A drone's control antenna hangs as a thin whip below a flat bracket and needs a cover against knocks, sun and pesticide spray that lets 915 MHz through. Measured down from the bracket's underside on the whip's axis: a nut 14 mm across flats and 3 mm thick, a stud end at 5 mm, and a whip 4.4 mm thick that ends at 88 mm. A 1.8 mm coaxial lead leaves the stud's end and must get out sideways, towards the aircraft. Two 2.9 mm screws come up from below, 24 mm either side of the axis, square to the lead's way out; they also hold a 42 mm round cover on top of the bracket. Yearly need: 8,000.

The cover must be clear to radio, which rules out metal and carbon fibre. ASA also stands up to sunlight, and it moulds well at this volume.

The shape follows what is inside. A cup 42 mm across, matching the upper cover, gives the nut and the bend of the lead room for the first 26 mm. Below it the piece narrows to a tube, 18 mm across and tapering to about 16, that ends 99 mm down. The whip keeps almost 4 mm at its sides and 9 mm at its end. Walls are 2 mm throughout, and every face but those of the two short screw holes tapers downward so that the core pulls out of the open top.

The lead leaves by a slot 7 mm wide at the rim and 20 mm deep. It is open at the rim, so the lead is laid in, not threaded. Two ears, 2.5 mm thick, take the screws.

The slot also lets in spray and wash water, so the tube's foot has a 5 mm drain hole on the axis. A closed tube could fill to the slot's foot, 20 mm down, with 68 mm of the whip under water, which would detune it and weaken the control link.

The model, in OpenSCAD:

```openscad
// Lower radome.

$fn = 96;
eps = 0.01;

DRAFT = 1;
FRAME_Z = 235;
BEAM_H = 50;
BEAM_TOP = FRAME_Z + BEAM_H / 2;
POST_FOOT = 161;
POST_D = 42;
POST_TIP = 18;
POST_EAR = 24;

POST_SCREWS = [[0, -POST_EAR], [0, POST_EAR]];
RADOME_NOTCH = [[3.5, 1], [2.5, -20, 2], [-2.5, -20, 2], [-3.5, 1]];

r = POST_D / 2;
tip = POST_TIP / 2;
foot = POST_FOOT - BEAM_TOP;

function xy(p) = [p[0], p[1]];
function unit(v) = v / norm(v);
function turned_by(v, t) = [v[0] * cos(t) - v[1] * sin(t), v[0] * sin(t) + v[1] * cos(t)];

// The arc of radius r that rounds corner p between directions a and b.
function arc(p, a, b, r) =
    let (
        turn = atan2(cross(a, b), a * b),
        centre = p + unit(b - a) * r / cos(turn / 2),
        start = p - a * r * tan(abs(turn) / 2) - centre,
        n = max(2, ceil($fn * abs(turn) / 360))
    )
    [for (i = [0:n]) centre + turned_by(start, turn * i / n)];

// A face through corners [x, y] or [x, y, radius].
module outline(points) {
    n = len(points);
    polygon([
        for (k = [0:n - 1])
            let (
                p = xy(points[k]),
                a = unit(p - xy(points[(k + n - 1) % n])),
                b = unit(xy(points[(k + 1) % n]) - p)
            )
            each len(points[k]) > 2 ? arc(p, a, b, points[k][2]) : [p]
    ]);
}

// A profile of [radius, z] or [radius, z, fillet] revolved about z.
module turned(profile) {
    rotate_extrude() outline(profile);
}

// A rounded rectangle drawn at z = 0 and extruded down, narrowing by DRAFT.
module pad(w, h, corner, depth) {
    hull()
        for (x = [-1, 1], y = [-1, 1])
            translate([x * (w / 2 - corner), y * (h / 2 - corner), -depth])
                cylinder(h = depth, r1 = corner - depth * tan(DRAFT), r2 = corner);
}

difference() {
    union() {
        turned([[0, 0], [r, 0], [r - 0.8, -26, 5], [tip, -33, 3], [tip - 1.2, foot, 3], [0, foot]]);
        pad(9, 2 * POST_EAR + 9, 4.4, 2.5);
    }

    turned([[0, eps], [r - 2, eps], [r - 2, 0], [r - 2.8, -24.8, 3], [tip - 2, -31.8, 5],
            [tip - 3.2, foot + 2, 1], [0, foot + 2]]);

    // the lead's way out
    rotate([90, 0, 90])
        translate([0, 0, -r - 1])
            linear_extrude(height = r + 1 - 12)
                outline(RADOME_NOTCH);

    for (spot = POST_SCREWS)
        translate([spot[0], spot[1], -2.5 - eps])
            cylinder(h = 2.5 + 2 * eps, d = 3.3);

    // drains the tube
    translate([0, 0, foot - eps])
        cylinder(h = 2 + 2 * eps,
                 r1 = 5 / 2 - (2 + eps) * tan(DRAFT),
                 r2 = 5 / 2 + eps * tan(DRAFT));
}
```
